This arm joins a folding drone's body to its front left rotor, and holds the motor and the upper rotor bearing. Measure from the hinge axis, x toward the rotor, z = 0 at the beam's top. The hinge is an 8.2 mm hole in a 1.6 mm deck whose underside is at z = -3.2, in a round well of 6.9 mm outer radius; a 3 mm retaining disc lies above, with screw holes at x = ±2.6 and two 1.3 mm key holes at (-0.9, 2.3) and (0.9, -2.3). Two 0.7 mm motor leads must pass the hinge. The motor, 8 x 16 mm, lies along x at z = -5.4 with its face at x = 61.3. It drives a 15.3 mm gear about x = 70, whose 3 mm bush has its flange seat at z = 2.85. Blades sweep above z = 5. A cover closes the arm from below; it carries the lower rotor bearing, two saddles that press on the motor, and the peg that the drone lands on. Its four 1.4 mm screws enter the arm at z = -8.9, at (x, y) = (29, 0), (59.7, 5.9), (59.7, -5.9) and (79.35, 0); the last three pass through lugs 4.6 mm wide, which need seats in the arm. The rotor lifts 0.5 N; a landing pushes up with 15 N at x = 72.3. We build 200,000 a year.

The motor and gear have to go in from somewhere, so the arm is an ABS channel, open below, that draws without undercuts. It is 10.4 mm wide and 11.3 mm deep, and ends in a round pod over the gear.

Landing sets the root. Beside the hinge the top steps down under the well and leaves 8 mm of depth. There 15 x (72.3 - 7.2) = 977 N mm acts on 51 mm³, or 19 MPa, about half of ABS's yield. That takes side walls of 1.9 mm; they thin to 0.9 mm between x = 11 and 17.

The 8 mm journal is hollow, with a 2.1 mm bore for both leads. Two pegs on it take the disc's torque, so the two screws only clamp.

Two ribs cradle the motor's upper half, 0.08 mm tight on the diameter, and end stops place it along x. Six 2.3 mm vents above it let heat out. The bush is pressed into a boss in the pod's roof.

CAD program (CadQuery, mm):

```python
"""Front left arm."""

import math
import cadquery as cq

ARM_WALL = 0.9
PLAY = 0.1  # a side, between mouldings
DRAFT, CORE_DRAFT = 1.0, 0.8
SCREW_D = 1.4
SCREW_HEAD_D = 2.7
PILOT_D = 1.1
BOSS_D = 3.2
ARM_LENGTH = 70
ARM_HALF, ARM_DEPTH, ARM_EDGE_R = 5.2, 11.3, 1.2
ROOT_R, ROOT_TAPER = 4.9, 4
PAD_H, PAD_END, PAD_SKEW = 0.4, 17, 0.42
ROOT_TOP, ROOT_SEAT_R = -3.3, 7.15  # the root steps down under its well
ROOT_WALL, ROOT_RUN = 1.9, (11, 17)  # the walls thin out between these places
JOURNAL_D, WIRE_BORE_D, DISC_SCREW_X, DISC_BOSS_L = 8, 2, 2.6, 3.2
POD_R, POD_RIM, POD_CAP_R, POD_TOP = 8.9, 2, 7.7, 3.5
POD_BOSS_D = 5.9
POD_BOSS_TOP = 3.9
POD_NECK, POD_NECK_HALF = 8.6, 6.2
BULGE, LEDGE_Z, GUARD_RIB_ANGLE, GUARD_RIB_D, GUARD_RIB_TOP = 2.9, -4.4, 33, 2.8, 0.5
BAY_Y = 3.5  # the ledge is cored out from here
EAR_X, EAR_Y, EAR_D, EAR_TOP, EAR_BOSS_TOP = ARM_LENGTH - 10.3, 5.9, 4.6, -8.9, -2
BEAM_SCREW_X = 29
TIP_SCREW_X = ARM_LENGTH + 9.35
ARM_SCREWS = [(EAR_X, EAR_Y), (EAR_X, -EAR_Y), (BEAM_SCREW_X, 0), (TIP_SCREW_X, 0)]
VENT_D, VENT_X, VENT_PITCH, VENT_Y = 2.3, ARM_LENGTH - 17.7, 4.8, 2.4
MOTOR_D = 8
MOTOR_L = 16
MOTOR_FACE, MOTOR_Z = ARM_LENGTH - 8.7, -5.4
CRADLES = (VENT_X - VENT_PITCH / 2, MOTOR_FACE - 0.5)
MOTOR_GRIP = 0.08  # the arm's cradles and the cover's saddles close this much on the can
BUSH_D = 3
BUSH_L = 2
UPPER_BUSH_Z = 2.85
CROWN_HUB_TOP = UPPER_BUSH_Z - BUSH_L
BUSH_GRIP = 0.03
HUB_NECK_D = 4
DECK, HINGE_PLAY = 1.6, 0.1
JOURNAL_H = HINGE_PLAY + DECK
KEY, KEY_D = (-0.9, 2.3), 1.2  # two pegs on the journal take the disc's torque, and let it seat one way up only


def tan(degrees):
    return math.tan(math.radians(degrees))


def polar(r, degrees, centre=(0, 0)):
    return centre[0] + r * math.cos(math.radians(degrees)), centre[1] + r * math.sin(math.radians(degrees))


def oblong(x, y, w, l, r=0):
    return [(x - w / 2, y - l / 2, r), (x + w / 2, y - l / 2, r), (x + w / 2, y + l / 2, r), (x - w / 2, y + l / 2, r)]


def outline(corners, z=0, inset=0):
    """A closed wire through corners (x, y, radius), set in by inset."""
    points = [cq.Vector(c[0], c[1], 0) for c in corners]
    hand = math.copysign(1, sum(a.cross(b).z for a, b in zip(points, points[1:] + points[:1])))
    ends = []
    for k, p in enumerate(points):
        a, b = (p - points[k - 1]).normalized(), (points[(k + 1) % len(points)] - p).normalized()
        turn = math.atan2(a.cross(b).z, a.dot(b))
        left = cq.Vector(-a.y - b.y, a.x + b.x, 0).normalized()
        p = p + left * (hand * inset / math.cos(turn / 2))
        r = corners[k][2] if len(corners[k]) > 2 else 0
        r = r and max(r - inset * hand * math.copysign(1, turn), 0.2)
        reach = r * abs(math.tan(turn / 2))
        middle = p + left * math.copysign(r / math.cos(turn / 2) - r, turn) if r else None
        ends.append((p - a * reach, middle, p + b * reach))
    path = cq.Workplane("XY", origin=(0, 0, z)).moveTo(ends[-1][2].x, ends[-1][2].y)
    for start, middle, end in ends:
        path = path.lineTo(start.x, start.y)
        if middle is not None:
            path = path.threePointArc((middle.x, middle.y), (end.x, end.y))
    return path.close().val()


def prism(corners, z0, z1, draft=DRAFT):
    """An outline at z0 extruded to z1, narrowing by the draft."""
    sections = [outline(corners, z0), outline(corners, z1, abs(z1 - z0) * tan(draft))]
    return cq.Workplane(obj=cq.Solid.makeLoft(sections, True))


def pin(x, y, d, z0, z1, draft=DRAFT):
    """A round boss or core pin, d across at z0, narrowing toward z1."""
    if not draft:
        return cq.Workplane("XY", origin=(x, y, z0)).circle(d / 2).extrude(z1 - z0)
    h = abs(z1 - z0)
    cone = cq.Solid.makeCone(d / 2, d / 2 - h * tan(draft), h, cq.Vector(x, y, z0), cq.Vector(0, 0, math.copysign(1, z1 - z0)))
    return cq.Workplane(obj=cone)


def rib(x0, x1, y0, y1, z0, z1, draft=CORE_DRAFT):
    return prism([(x0, y0), (x1, y0), (x1, y1), (x0, y1)], z0, z1, draft)


def pilot(x, y, z, depth):
    """The cored hole of a thread-forming screw that enters at z, with its lead-in."""
    return pin(x, y, PILOT_D + 0.05, z, z + depth, CORE_DRAFT).union(pin(x, y, SCREW_D + 0.1, z, z + math.copysign(0.25, depth), 40))


def beam_outline():
    root = ROOT_R * (1 + math.tan(math.atan2(ARM_HALF - ROOT_R, ROOT_TAPER)))
    lean = (ARM_HALF - ROOT_R) / ROOT_TAPER * ROOT_R * 2
    return [(-ROOT_R, lean - root, ROOT_R - 0.2), (ROOT_TAPER, -ARM_HALF), (ARM_LENGTH, -ARM_HALF), (ARM_LENGTH, ARM_HALF), (ROOT_TAPER, ARM_HALF),
            (-ROOT_R, root - lean, ROOT_R - 0.2)]


def channel_outline():
    narrow, wide, (start, end) = ARM_HALF - ROOT_WALL, ARM_HALF - ARM_WALL, ROOT_RUN
    half = [(-narrow - 0.2, narrow, narrow - 0.1), (start, narrow), (end, wide), (ARM_LENGTH, wide)]
    return [*half, *((p[0], -p[1], *p[2:]) for p in reversed(half))]


def bays(top):
    """The two pockets under the pod's ledge."""
    middle = rib(ARM_LENGTH, ARM_LENGTH + 20, -BAY_Y, BAY_Y, -ARM_DEPTH, 0, -CORE_DRAFT)
    return pin(ARM_LENGTH + BULGE, 0, 2 * (POD_R - ARM_WALL) - 0.3, -ARM_DEPTH, top).cut(middle)


def arm_room():
    return (
        prism(channel_outline(), -ARM_DEPTH, -ARM_WALL)
        .cut(pin(0, 0, 2 * (ROOT_SEAT_R + ARM_WALL + 0.2), 0, ROOT_TOP - ARM_WALL - 0.7))
        .union(pin(ARM_LENGTH, 0, 2 * (POD_R - ARM_WALL), -ARM_DEPTH, POD_RIM - ARM_WALL, CORE_DRAFT))
        .union(pin(ARM_LENGTH, 0, 2 * (POD_CAP_R - ARM_WALL), 0, POD_TOP - ARM_WALL))
        .union(bays(LEDGE_Z - ARM_WALL - 0.1))
    )


def ear(y, play=0):
    """The lug of the lower cover beside the pod."""
    side = math.copysign(1, y)
    d = EAR_D + 2 * play
    return prism([(EAR_X - d / 2, side * 3), (EAR_X + d / 2, side * 3), (EAR_X + d / 2, y + side * d / 2, d / 2 - 0.1),
                  (EAR_X - d / 2, y + side * d / 2, d / 2 - 0.1)], -ARM_DEPTH, EAR_TOP)


def tip_lug(play=0):
    """The lug of the lower cover under the pod's tip."""
    half, start, end = EAR_D / 2 + play, TIP_SCREW_X - 2.4, TIP_SCREW_X + SCREW_HEAD_D / 2 + play
    return prism([(start, -half), (end, -half, 1.4), (end, half, 1.4), (start, half)], -ARM_DEPTH, EAR_TOP)


def motor_seat():
    return (
        cq.Workplane("YZ", origin=(MOTOR_FACE - MOTOR_L, 0, MOTOR_Z))
        .circle((MOTOR_D - MOTOR_GRIP) / 2)
        .extrude(MOTOR_L + 0.2)
    )


def cradle(x):
    """A rib round the upper half of the motor, with a lead-in under each flank."""
    half = (MOTOR_D - MOTOR_GRIP) / 2
    way_in = (
        cq.Workplane("YZ", origin=(x - 1, 0, MOTOR_Z))
        .polyline([(half - 0.1, 0.5), (half + 0.45, -2), (-half - 0.45, -2), (-half + 0.1, 0.5)])
        .close()
        .extrude(2)
    )
    return rib(x - 0.6, x + 0.6, -ARM_HALF + 0.6, ARM_HALF - 0.6, -0.6, MOTOR_Z - 1.8).cut(motor_seat()).cut(way_in)


def domed(x, y, d, z0, z1, draft=DRAFT):
    """A round post with its top rounded over."""
    return pin(x, y, d, z0, z1, draft).faces(">Z").edges().fillet(0.35 * d)


def beam(top):
    return (
        prism(beam_outline(), -ARM_DEPTH, top)
        .faces(">Z")
        .edges()
        .filter(lambda e: e.Center().x < ARM_LENGTH - 1)
        .fillet(ARM_EDGE_R)
    )


def pod():
    part = (
        pin(ARM_LENGTH, 0, 2 * POD_R, -ARM_DEPTH, POD_RIM, CORE_DRAFT)
        .union(pin(ARM_LENGTH, 0, 2 * POD_CAP_R, POD_RIM, POD_TOP, 4))
        .faces(">Z")
        .edges()
        .fillet(0.5)
        .union(pin(ARM_LENGTH, 0, POD_BOSS_D, POD_TOP, POD_BOSS_TOP))
        .union(prism(oblong(ARM_LENGTH - POD_NECK + 2, 0, 4, 2 * POD_NECK_HALF, 0.8), -ARM_DEPTH, POD_RIM - 0.4))
    )
    # Ledge, ribs and notch for an add-on blade guard, not fitted here
    part = part.union(pin(ARM_LENGTH + BULGE, 0, 2 * POD_R - 0.2, -ARM_DEPTH, LEDGE_Z))
    for side in (1, -1):
        part = part.union(domed(*polar(POD_R - 0.2, side * GUARD_RIB_ANGLE, (ARM_LENGTH, 0)), GUARD_RIB_D, LEDGE_Z, GUARD_RIB_TOP))
        part = part.cut(pin(*polar(POD_CAP_R - 2, side * 140, (ARM_LENGTH, 0)), 1.1, POD_TOP, POD_TOP - 0.2))
    return part.cut(rib(ARM_LENGTH + POD_R + BULGE - 1, ARM_LENGTH + POD_R + 4, -2.5, 2.5, LEDGE_Z, LEDGE_Z - 2.2))


def arm():
    """A left arm: a channel that is open below, with the journal at its root and the gear pod at its tip."""
    top = ROOT_TOP
    skew = PAD_SKEW * 8
    pad = (
        cq.Workplane("XY", origin=(0, 0, -2))
        .polyline([(-8, -8), (PAD_END - skew, -8), (PAD_END + skew, 8), (-8, 8)])
        .close()
        .extrude(3)
    )
    part = beam(0).union(beam(PAD_H).intersect(pad)).union(pod())
    for y in (EAR_Y, -EAR_Y):
        part = part.union(domed(EAR_X, y, BOSS_D - 0.2, EAR_TOP, EAR_BOSS_TOP))
    part = part.cut(pin(0, 0, 2 * ROOT_SEAT_R, 1, top)).cut(arm_room())

    # Hollow journal, with the keys of the disc and the bosses for its screws
    part = part.union(pin(0, 0, JOURNAL_D, top, top + JOURNAL_H - 0.25, 0))
    part = part.union(pin(0, 0, JOURNAL_D, top + JOURNAL_H - 0.25, top + JOURNAL_H, 35))
    for side in (1, -1):
        part = part.union(domed(side * KEY[0], side * KEY[1], KEY_D, top + JOURNAL_H, top + JOURNAL_H + 1.5, 0))
        part = part.union(pin(side * DISC_SCREW_X, 0, BOSS_D - 0.3, top - 0.6, top - DISC_BOSS_L))
    for x in (DISC_SCREW_X, -DISC_SCREW_X):
        part = part.cut(pilot(x, 0, top + JOURNAL_H, -JOURNAL_H - DISC_BOSS_L))
    part = part.cut(pin(0, 0, WIRE_BORE_D + 0.1, top + JOURNAL_H, top - DISC_BOSS_L, 0.5))

    # Motor cradles and end stops
    for x in CRADLES:
        part = part.union(cradle(x))
    part = part.union(rib(MOTOR_FACE - MOTOR_L - 1.2, MOTOR_FACE - MOTOR_L - 2 * PLAY, -ARM_HALF + 0.6, ARM_HALF - 0.6, -0.6, -3))
    part = part.union(
        rib(MOTOR_FACE - 0.02, MOTOR_FACE + 1.5, -ARM_HALF + 0.6, ARM_HALF - 0.6, -0.6, -2.6)
        .cut(pin(ARM_LENGTH, 0, 2 * (POD_R - ARM_WALL) - 0.1, -3, 0, CORE_DRAFT))
    )

    # Seat of the upper bush
    part = part.union(pin(ARM_LENGTH, 0, POD_BOSS_D, POD_TOP - 0.5, CROWN_HUB_TOP + 0.2))
    part = part.cut(pin(ARM_LENGTH, 0, BUSH_D - BUSH_GRIP, CROWN_HUB_TOP, POD_BOSS_TOP, 0))
    part = part.cut(pin(ARM_LENGTH, 0, HUB_NECK_D + 0.5, POD_BOSS_TOP, UPPER_BUSH_Z))

    # Screws of the lower cover
    part = part.union(pin(BEAM_SCREW_X, 0, BOSS_D + 0.1, -0.6, EAR_TOP))
    part = part.cut(ear(EAR_Y, PLAY)).cut(ear(-EAR_Y, PLAY)).cut(tip_lug(PLAY))
    for x, y in ARM_SCREWS:
        part = part.cut(pilot(x, y, EAR_TOP, 3.5))

    vents = (
        cq.Workplane("XY", origin=(VENT_X, 0, -1.3))
        .rarray(VENT_PITCH, 2 * VENT_Y, 3, 2)
        .circle(VENT_D / 2)
        .extrude(2)
    )
    return part.cut(vents)


result = arm()
```
